A raised ornamental line is wanted round the girth of a polished, silver-plated teapot, 1,000 times a year, from a workshop that has no strip-rolling mill. It sits on an upright stretch of the body, 147.5 mm in diameter and 10.5 mm high, and its two ends meet the sides of the spout, which is 21.1 mm wide at the lower edge and 24 mm at the upper. It carries no load, but it is handled and washed, and it may stand out to 150 mm across, the width allowed for the whole teapot.

The band is hard soldered on and plated with the pot, so it is nickel silver strip, which takes both. Four rounded reeds share the 10.5 mm height, each 2.6 mm wide and 0.5 mm high. They stand on a 0.6 mm base that holds the strip together under the grooves.

A rolled profile would be the quick way, but there is no mill for it. Plain strip is cut, rolled round and then skimmed on a plug. The grooves are drawn as sharp V's, about 97° wide, so they want a pointed tool; a nose of 0.2 mm radius rounds their bottoms and leaves them about 0.06 mm shallower, which does no harm to an ornament. The inside is 0.05 mm off the body all round, which is the solder's gap.

The ends slope from a 21.1 mm opening below to 24 mm above, so that they butt on the spout's sides. Over the reeds the band measures 149.8 mm.

The part in FreeCAD (millimetres):

```python
"""Band."""

from math import copysign, cos, radians, sin

import FreeCAD as App
import Part
from FreeCAD import Vector

SOLDER_GAP = 0.05
BOTTOM_Z = 4
BELT = 10.5  # the upright stretch under the band
REGISTER = [36, (3, 60), (2.5, -47)]  # the bottom and its step, which centres the foot ring
BOWL = [*REGISTER, (80, 19), (19.5, 58)]
REEDS, REED_HEIGHT, BAND_BASE = 4, 0.5, 0.6
BAND_GAP = 21.1, 24  # the ends butt on the spout; at the band's lower and upper edge


def way(angle):
    return Vector(cos(radians(angle)), sin(radians(angle)), 0)


def curve_end(start, heading, steps):
    """End of the tangent lines and arcs from start."""
    at = Vector(*start)
    for step in steps:
        if isinstance(step, tuple):
            radius, turn = step
            to_centre = copysign(radius, turn)
            at += (way(heading + 90) - way(heading + turn + 90)) * to_centre
            heading += turn
        else:
            at += way(heading) * step
    return at


BELT_FOOT = curve_end((0, BOTTOM_Z), 0, BOWL)


def belt_point(along, proud):
    return Vector(BELT_FOOT.x + SOLDER_GAP + proud, 0, BELT_FOOT.y + along)


pitch = BELT / REEDS
profile = []
for k in range(REEDS):
    reed = Part.Arc(
        belt_point(k * pitch, BAND_BASE),
        belt_point((k + 0.5) * pitch, BAND_BASE + REED_HEIGHT),
        belt_point((k + 1) * pitch, BAND_BASE),
    )
    profile.append(reed.toShape())
back = Part.makePolygon([
    belt_point(BELT, BAND_BASE),
    belt_point(BELT, 0),
    belt_point(0, 0),
    belt_point(0, BAND_BASE),
])
profile.extend(back.Edges)
band = Part.Face(Part.Wire(profile)).revolve(Vector(0, 0, 0), Vector(0, 0, 1), 360)

gap = [(width / 2, BELT_FOOT.y + end * BELT) for end, width in enumerate(BAND_GAP)]
corners = [Vector(0, y, z) for y, z in [*gap, *((-y, z) for y, z in gap[::-1])]]
spout_gap = Part.Face(Part.makePolygon([*corners, corners[0]])).extrude(
    Vector(2 * BELT_FOOT.x, 0, 0)
)

result = band.cut(spout_gap)
Part.show(result)
```
